Design a 16 litre spray tank for a drone, 120 a year. Datum: the middle of its underside, y toward the filling end, z up.

- Two 16 mm crossbars run along x at y = ±70, with their axes 16 mm below. Eight M4 screws come up at x = ±48, 14 mm to each side of each bar. From x = ±100 outward, adjustable blocks on the bars can bear on the tank.
- Four 18 mm legs pass at y = ±70. Their axes are at x = ±228 at z = 0 and ±171 at z = 143.
- A battery tray, 131 x 196 mm, lies on top, centred at y = -18. Its four M4 screws are at x = ±45, 88 mm from that centre. Its packs, 91 mm high, must stay below z = 200, and rain must not collect there.
- The frame's floor is at z = 262. An M80 filling neck must be reachable beyond y = 190.
- An M40 outlet neck points down at x = y = 0, and a level sensor screws on from below at x = -39, y = ±16.
- Both necks are separate HDPE parts, spin-welded on by their flanges. Their spigots, 71.8 and 31.8 mm across, sit in the tank's wall.

The liquid weighs 16 kg and the two packs on the tray 5.3 kg, and landings are hard.

Rotational moulding suits 120 hollow tanks a year: one cheap mould gives a seamless HDPE shell that resists crop chemicals. It wants an even wall, here 2.5 mm, and generous radii.

The belly is 326 mm wide, with 92 mm radii at its lower edges for the blocks on the crossbars to carry. Grooves of 24 mm radius keep it about 13 mm from the legs. Higher parts rise beside the battery recess to 188 mm, and a snout to y = 295 brings the filler into reach.

The recess is 148 x 222 mm, with its floor at 92 mm. Two moulded tunnels drain it through the tank and tie floor to belly. A sump 16 mm deep gathers the last liquid at outlet and sensor.

Fourteen blind nests take threaded inserts, so screws never pierce the wall. Only the two neck openings, 72 and 32 mm, are cut.

The model, in build123d:

```python
"""Tank."""

import functools
import math
from build123d import *

BAR_D = 16
LEG_Y = 70
BAR_CLAMP = dict(bore=BAR_D, width=40, height=15, thick=11, pitch=28)
BAR_CLAMP_X = 48
INSERT_D = 8
INSERT_L = 12
INSERT_FLANGE_T = 1
NEST_DEPTH = INSERT_L - INSERT_FLANGE_T + 1  # each insert is pressed hot into a blind moulded nest, so the wall stays whole
TANK_WALL, TANK_EDGE = 2.5, 10
TANK_FRONT, TANK_BACK, TANK_H, TANK_TOP_HALF, TANK_FOOT_HALF, BELLY_R = -202, 190, 143, 163, 157, 92
CHEEK_FRONT, CHEEK_BACK, CHEEK_HALF, CHEEK_H = -92, 160, 132, 188
SNOUT_END, SNOUT_HALF, SNOUT_Z = 295, 62, 95
BAY_Y, BAY_W, BAY_L, BAY_Z = -18, 148, 222, 92
DRAINS, DRAIN_R, DRAIN_WAIST_R = (-104, 70), 12, 11  # two moulded tunnels drain the bay, and tie its floor to the belly
SUMP, SUMP_DEPTH, SUMP_DRAFT, SUMP_R = (128, 82), 16, 20, 20
LEG_GROOVE_X, LEG_GROOVE_R = 172, 24  # room for the legs
FILLER_Y = 236
FILLER_D = 80
OUTLET_D = 40
NECK_SPIGOT = 4  # a side under the thread, in the tank's wall
BELLY_INSERTS = [(x, y + d * BAR_CLAMP["pitch"] / 2) for x in (-BAR_CLAMP_X, BAR_CLAMP_X) for y in (-LEG_Y, LEG_Y) for d in (-1, 1)]
LEVEL_X = -39
LEVEL_SCREWS = [(0, -16), (0, 16)]
TRAY_SCREWS = [(x, y) for x in (-45, 45) for y in (-88, 88)]


def creases(part):
    """The edges at which two faces meet at an angle."""
    faces = {}
    for face in part.faces():
        for edge in face.edges():
            faces.setdefault(edge, []).append(face)
    return [e for e, pair in faces.items() if len(pair) == 2 and pair[0].normal_at(e @ 0.5).get_angle(pair[1].normal_at(e @ 0.5)) > 10]


UP = (Align.CENTER, Align.CENTER, Align.MIN)
DOWN = (Align.CENTER, Align.CENTER, Align.MAX)
BAY_INSERTS = [(x, y + BAY_Y) for x, y in TRAY_SCREWS]
LOWER_INSERTS = [(x, y, 0) for x, y in BELLY_INSERTS] + [(LEVEL_X + x, y, -SUMP_DEPTH) for x, y in LEVEL_SCREWS]


@functools.cache
def tank_body(w=0.0):
    """The tank filled solid; with a wall w, the room inside it."""
    with BuildPart() as body:
        with BuildSketch(Plane.XZ.offset(-TANK_FRONT - w)) as belly:
            Polygon((w - TANK_TOP_HALF, TANK_H - w), (w - TANK_FOOT_HALF, w), (TANK_FOOT_HALF - w, w), (TANK_TOP_HALF - w, TANK_H - w), align=None)
            fillet(belly.vertices().group_by(Axis.Y)[0], BELLY_R - w)
        extrude(amount=TANK_FRONT - TANK_BACK + 2 * w)
        fillet(creases(body.part), TANK_EDGE - w)
        with BuildPart() as cheeks:
            side = [(CHEEK_HALF - w, CHEEK_FRONT + w), (CHEEK_HALF - w, CHEEK_BACK - w), (SNOUT_HALF - w, CHEEK_BACK - w), (SNOUT_HALF - w, SNOUT_END - w)]
            with BuildSketch(Plane.XY.offset(SNOUT_Z + w)) as plan:
                Polygon(*side, *[(-x, y) for x, y in side[::-1]], align=None)
                fillet([v for v in plan.vertices() if abs(v.X) < SNOUT_HALF + 1 and v.Y < TANK_BACK], 12 + w)
                fillet(plan.vertices().group_by(Axis.Y)[-1], 50 - w)
                fillet([v for v in plan.vertices() if abs(v.X) > CHEEK_HALF - 10], 16 - w)
            extrude(amount=CHEEK_H - SNOUT_Z - 2 * w)
            fillet(creases(cheeks.part), TANK_EDGE - w)
        with BuildPart() as sump:
            with BuildSketch(Plane.XY.offset(w)):
                inset = w * math.tan(math.radians(45 - SUMP_DRAFT / 2))
                RectangleRounded(SUMP[0] - 2 * inset, SUMP[1] - 2 * inset, SUMP_R - inset)
            extrude(amount=-SUMP_DEPTH, taper=SUMP_DRAFT)
            fillet(sump.edges().group_by(Axis.Z)[0], 6 - w)
        fillet(creases(body.part), 5 + w)
        with Locations(*[(x, y) for x in (-LEG_GROOVE_X, LEG_GROOVE_X) for y in (-LEG_Y, LEG_Y)]):
            Cylinder(LEG_GROOVE_R + w, CHEEK_H, align=UP, mode=Mode.SUBTRACT)
        fillet(creases(body.part), 6 - w)
        with BuildPart(mode=Mode.SUBTRACT) as bay:
            with BuildSketch(Plane.XY.offset(BAY_Z - w)):
                with Locations((0, BAY_Y)):
                    RectangleRounded(BAY_W + 2 * w, BAY_L + 2 * w, 12 + w)
            extrude(amount=CHEEK_H - BAY_Z + 10, taper=-2)
            fillet(bay.edges().group_by(Axis.Z)[0], 5 + w)
        with Locations(*[(0, y, BAY_Z / 2) for y in DRAINS]):
            Cone(DRAIN_WAIST_R + w, DRAIN_R + w, BAY_Z / 2, align=UP, mode=Mode.SUBTRACT)
            Cone(DRAIN_R + w, DRAIN_WAIST_R + w, BAY_Z / 2, align=DOWN, mode=Mode.SUBTRACT)
        fillet(creases(body.part), 4 - w)
        with BuildPart(mode=Mode.SUBTRACT) as nests:
            with Locations(*LOWER_INSERTS, *[(x, y, BAY_Z) for x, y in BAY_INSERTS]):
                Cylinder(INSERT_D / 2 + w, 2 * (NEST_DEPTH + w))
            if w:
                fillet(nests.edges().filter_by(GeomType.CIRCLE), w)
        if w:
            fillet(creases(body.part), w / 2)
    return body.part


with BuildPart() as tank:
    add(tank_body())
    add(tank_body(TANK_WALL), mode=Mode.SUBTRACT)
    with Locations((0, FILLER_Y, CHEEK_H)):
        Cylinder(FILLER_D / 2 - NECK_SPIGOT, 4 * TANK_WALL, mode=Mode.SUBTRACT)
    with Locations((0, 0, -SUMP_DEPTH)):
        Cylinder(OUTLET_D / 2 - NECK_SPIGOT, 4 * TANK_WALL, mode=Mode.SUBTRACT)

result = tank.part
```
